Six brake-release buttons on the outside of a foundry robot need a guard that lets a finger in but keeps knocks off, and that clamps the rim of the rubber skin over them. The skin and the steel plate behind it measure 62 by 176 with R14 corners; from their centre, two M5 screws stand at 76 up and down, and the buttons at 9 to each side, in rows 8, 22 and 36 up, 3 proud of the skin. Expect hot dust, spray and blows from tools, and a need of 2,000 a year.

A guard has to stand well above the buttons and still press evenly on the rubber. I cast it in aluminium in a gravity die, which 2,000 a year pay for. A flange 5 thick follows the skin's outline and spreads the force of the two screws. From it rises a hood to a height of 22, with walls of about 4.

The opening is 38 by 52 and lies over the buttons only, so a finger reaches them while a flat object stops 19 above them. The hood's outer edge is rounded by 7, so a glancing blow slides off. The walls lean by 5° and the flange by 3°. The opening narrows outward like the hollow behind it, so one core forms both and draws out from the back. The screws sit on the flange beyond the hood's ends, where a key reaches them freely.

The cap stands upright on the robot, and below the opening its hollow runs 60 down. Without a drain, spray and dust would gather there against the skin, so an 8 mm hole goes through the hood's lower end wall. It is centred 10 out from the skin, just above the flange, and 10 to one side of the middle, clear of the screw's head. It lies across the core's draw and is therefore drilled. Below its edge the wall's lean keeps back 0.5 of water, which the rubber bears.

The part in FreeCAD (millimetres):

```python
"""Button cap, lying on its back: y is up on the robot, and z points away from the skin, which it touches at z = 0."""

import math
import FreeCAD as App
import Part
from FreeCAD import Vector

CLEARANCE = {5: 5.5}


def outline(u0, u1, v0, v1, r, z):
    """The wire of a rectangle with rounded corners."""
    arcs = []
    for u, v, start in ((u0 + r, v0 + r, 180), (u1 - r, v0 + r, 270), (u1 - r, v1 - r, 0), (u0 + r, v1 - r, 90)):
        angles = [math.radians(start + turn) for turn in (0, 45, 90)]
        arcs.append([Vector(u + r * math.cos(a), v + r * math.sin(a), z) for a in angles])
    edges = []
    for arc, following in zip(arcs, arcs[1:] + arcs[:1]):
        edges.append(Part.Arc(*arc).toShape())
        edges.append(Part.LineSegment(arc[2], following[0]).toShape())
    return Part.Wire(edges)


def inset(corners, by):
    """The outline moved inward; its corners stay round."""
    u0, u1, v0, v1, r = corners
    return u0 + by, u1 - by, v0 + by, v1 - by, r - by


def prism(start, end, corners, draft, end_round=0):
    """An extrusion that narrows toward its end by the draft angle."""
    far = inset(corners, (end - start) * math.tan(math.radians(draft)))
    body = Part.makeLoft([outline(*corners, start), outline(*far, end)], True, True)
    if end_round:
        rim = [e for e in body.Edges if abs(e.CenterOfMass.z - end) < 0.001]
        body = body.makeFillet(end_round, rim)
    return body


# Outlines are (x0, x1, y0, y1, corner radius)
BUTTON_PLATE = (-31, 31, -88, 88, 14)
BUTTON_OPENING = (-19, 19, -4, 48, 6)
BUTTON_CAP_HOLES = [
    *(Part.makeCylinder(CLEARANCE[5] / 2, 7, Vector(0, y, -1)) for y in (-76, 76)),
    Part.makeCylinder(8 / 2, 7, Vector(10, -69, 10), Vector(0, 1, 0)),
]  # the last one drains the hood, beside the lower screw's head


def button_cap_casting():
    cap = prism(0, 5, BUTTON_PLATE, draft=3)
    cap = cap.fuse(prism(4, 22, (-29, 29, -68, 68, 14), draft=5, end_round=7)).removeSplitter()
    cap = cap.cut(prism(0, 18, (-25, 25, -64, 64, 10), draft=5, end_round=4))
    return cap.cut(prism(18, 22, BUTTON_OPENING, draft=5))


cap = button_cap_casting()
for hole in BUTTON_CAP_HOLES:
    cap = cap.cut(hole)

result = cap.removeSplitter()
Part.show(result)
```
